On a serving robot the lower tray hangs from the hands that hold the upper one. This is the hanger on the right. Datum: floor, centreline and base middle; x is negative to the right, y negative forward.

- Upper shelf: underside at z = 913, M5 screws at x = −178, y = −168 and −308. They go down into the hand through spacers 14 mm across, whose tops stand at z = 911 and carry the hanger.
- Lower shelf: underside at z = 713, M5 screws from above at x = −178, y = −196 and −336.
- The trays reach x = −222.5 and lift out.
- A touch panel, 86 × 86 mm, faces outward at y = −224, z = 838. It has two M3 threads 60 mm apart, one above the other, and a lead from its middle.
- A sensor lead passes down at x = −215, y = −150.
- Load: 32 N steady, plus 100 N when a guest presses on the lower tray's front corner, at y = −474.
- In view of guests, wiped daily; 300 a year.

Two level shelves and an upright panel call for a C: one web with a flange turned in at each end. I laser-cut it from 2 mm DC01, bend it twice, tumble the edges that guests may touch, and powder-coat it.

The web stands at x = −227 to −229, so the trays lift out past it with 4.5 mm to spare. It narrows to 106 mm behind the touch panel, which it still backs fully. A 16 mm hole passes the panel's lead, and an 8 mm hole in the lower flange the sensor's.

There the shelf screws pull 50 mm inside the web: 132 N × 50 mm = 6.6 N m. With the lead's hole out, 90 mm of width gives 60 mm³ and 110 N/mm², under the 140 N/mm² at which DC01 may start to yield.

The lower flange runs on as a tongue to y = −406. It holds the front screw, and it is the weak spot. Where it leaves the web, a press on the corner makes 100 N × 152 mm over 35 mm³, far past yield unless the shelf takes a good share. That is to be tested.

CAD program (CadQuery, mm):

```python
"""Right tray bracket."""

import math
import cadquery as cq

CLEAR = {3: 3.4, 4: 4.5, 5: 5.5, 6: 6.6, 8: 9}  # clearance holes, ISO 273 medium
ARM_X = 178
TRAY_HEIGHT = 20
TRAY_PLACES = ((-274, 940), (-302, 740))  # y of the middle and height of the rim
SHEET, PAD = 2, 5  # thin sheet; rubber pads under the trays
SHELF_BOLTS = (106, -34)
SHELF_Z = [z - TRAY_HEIGHT - PAD - SHEET for _, z in TRAY_PLACES]
BRACKET_X, BRACKET_FLANGE_X = 229, 162
BRACKET_TOP, BRACKET_WAIST, BRACKET_BOTTOM = (-150, -330), (-172, -278), (-140, -322)
WRIST_Y = -224
WRIST_Z = 838
WRIST_HOLES = 60
WRIST_CABLE = 16
SENSOR_LEAD = (215, -150)
SENSOR_LEAD_HOLE = 8
CLINCH_HOLE = {3: 4.2, 5: 6.4}


def carrier_bolts(level):
    """Where a shelf is screwed down, along y."""
    return [TRAY_PLACES[level][0] + y for y in SHELF_BOLTS]


def make_left_tray_bracket():
    """Hangs the lower shelf from the hand, and carries the wrist panel."""
    t, (top, bottom), x = SHEET, SHELF_Z, BRACKET_X
    rail = carrier_bolts(1)[1] - 70
    edges = [[(BRACKET_TOP[k], top - 8), (BRACKET_WAIST[k], WRIST_Z + 40), (BRACKET_WAIST[k], WRIST_Z - 10), (BRACKET_BOTTOM[k], bottom + 8)] for k in (0, 1)]
    part = (
        cq.Workplane("YZ", origin=(x - t, 0, 0))
        .polyline(edges[0] + edges[1][::-1]).close()
        .pushPoints([(WRIST_Y, WRIST_Z + e * WRIST_HOLES / 2) for e in (1, -1)]).circle(CLEAR[3] / 2)
        .pushPoints([(WRIST_Y, WRIST_Z)]).circle(WRIST_CABLE / 2)
        .extrude(t)
    )

    # flanges, bent with an inside radius of one thickness; z is the outer face
    for (back, front), z, web in ((BRACKET_TOP, top, top - 8), (BRACKET_BOTTOM, bottom - t, bottom + 8)):
        s = math.copysign(t, web - z)
        flange = (
            cq.Workplane("XZ", origin=(0, back, 0))
            .moveTo(BRACKET_FLANGE_X, z)
            .lineTo(x - 2 * t, z)
            .tangentArcPoint((x, z + 2 * s), relative=False)
            .lineTo(x, web)
            .lineTo(x - t, web)
            .lineTo(x - t, z + 2 * s)
            .tangentArcPoint((x - 2 * t, z + s), relative=False)
            .lineTo(BRACKET_FLANGE_X, z + s)
            .close()
            .extrude(back - front)
        )
        part = part.union(flange)

    tongue = (
        cq.Workplane("XY", origin=(0, 0, bottom - t))
        .polyline([(BRACKET_FLANGE_X, BRACKET_BOTTOM[1]), (BRACKET_FLANGE_X, rail), (ARM_X + 16, rail), (SENSOR_LEAD[0], BRACKET_BOTTOM[1])])
        .close()
        .extrude(t)
    )
    part = part.union(tongue)

    for level, d in enumerate((CLEAR[6], CLINCH_HOLE[5])):
        part = part.cut(
            cq.Workplane("XY", origin=(0, 0, SHELF_Z[level]))
            .pushPoints([(ARM_X, y) for y in carrier_bolts(level)])
            .circle(d / 2)
            .extrude(-t)
        )
    return part.cut(
        cq.Workplane("XY", origin=(*SENSOR_LEAD, bottom)).circle(SENSOR_LEAD_HOLE / 2).extrude(-t)
    )


result = make_left_tray_bracket().mirror("YZ")
```
